Two of these hold the front side of a small belt conveyor on a beam, and each also aims a light sensor across the belt. Datum: the beam's top face, and the outer face of the conveyor's side rail.
- The beam is 40 mm wide, from 5 mm in front of the rail's face to 35 mm behind it. Its slot, with M6 nuts, runs 15 mm behind that face.
- An M5 screw enters the rail 114 mm above the beam.
- The belt's top is at 125 mm. The sensor has an M8 x 1 barrel and must look across 7 mm above the belt, without turning loose.
- A motor passes 20 mm in front of the rail's face.
- Load: up to 120 N downward on each.
- Indoors; ten a year.

One folded strip does both jobs. It is steel DC01, 3 mm thick and 40 mm wide, laser-cut and bent once with a 3 mm inner radius, then zinc plated.

The upright lies flat on the rail's outer face and takes only 3 of the 20 mm in front of the motor. It stands over the beam, so the 120 N goes almost straight down. The foot turns inward under the conveyor, 30 mm past the rail's face, with a 6.6 mm hole over the slot.

A 5.5 mm hole at 114 mm takes the rail's screw. At 132 mm, 7 mm above the belt, an M8 x 1 thread holds the sensor. Three millimetres of steel give three turns, enough for a 12 g sensor once a lock nut is added. The strip ends at 144 mm, 12 mm above the sensor's axis.

The model, in OpenSCAD:

```openscad
// Low front leg.

$fn = 96;

clear_m5 = 5.5;  // ISO 273 clearance holes
clear_m6 = 6.6;
waist = 805;
profile = 40;
beam_y = 225;
outfeed_top = 930;
lane_y = 295;
belt_t = 1;
bed_w = 154;
rail_t = 8;
side = bed_w / 2 + rail_t;
roller_d = 20;
leg_t = 3;
leg_rise = 19;
sensor_rise = 7;
foot_l = 30;
bend_r = leg_t;  // inside radius
sensor_d = 8;

top = outfeed_top - waist;
axis_z = outfeed_top - belt_t - roller_d / 2;
eps = 0.1;

function arc(c, r, from, to, n = $fn / 4) =
    [for (i = [0:n]) let (a = from + (to - from) * i / n) c + r * [cos(a), sin(a)]];

// The section of the folded sheet, with y along the foot and z up the leg
module folded() {
    bend = [bend_r, leg_t + bend_r];
    polygon(concat(
        [[-leg_t, top + leg_rise]],
        arc(bend, bend_r + leg_t, 180, 270),
        [[foot_l, 0], [foot_l, leg_t]],
        arc(bend, bend_r, 270, 180),
        [[0, top + leg_rise]]
    ));
}

// A hole through the upright
module front_hole(z, d) {
    translate([0, eps, z])
        rotate([90, 0, 0])
            cylinder(d = d, h = leg_t + 2 * eps);
}

difference() {
    rotate([90, 0, 90])
        linear_extrude(height = profile, center = true)
            folded();

    translate([0, beam_y - lane_y + side, -eps])
        cylinder(d = clear_m6, h = leg_t + 2 * eps);
    front_hole(axis_z - waist, clear_m5);
    front_hole(top + sensor_rise, sensor_d);  // M8 x 1 for the sensor
}
```
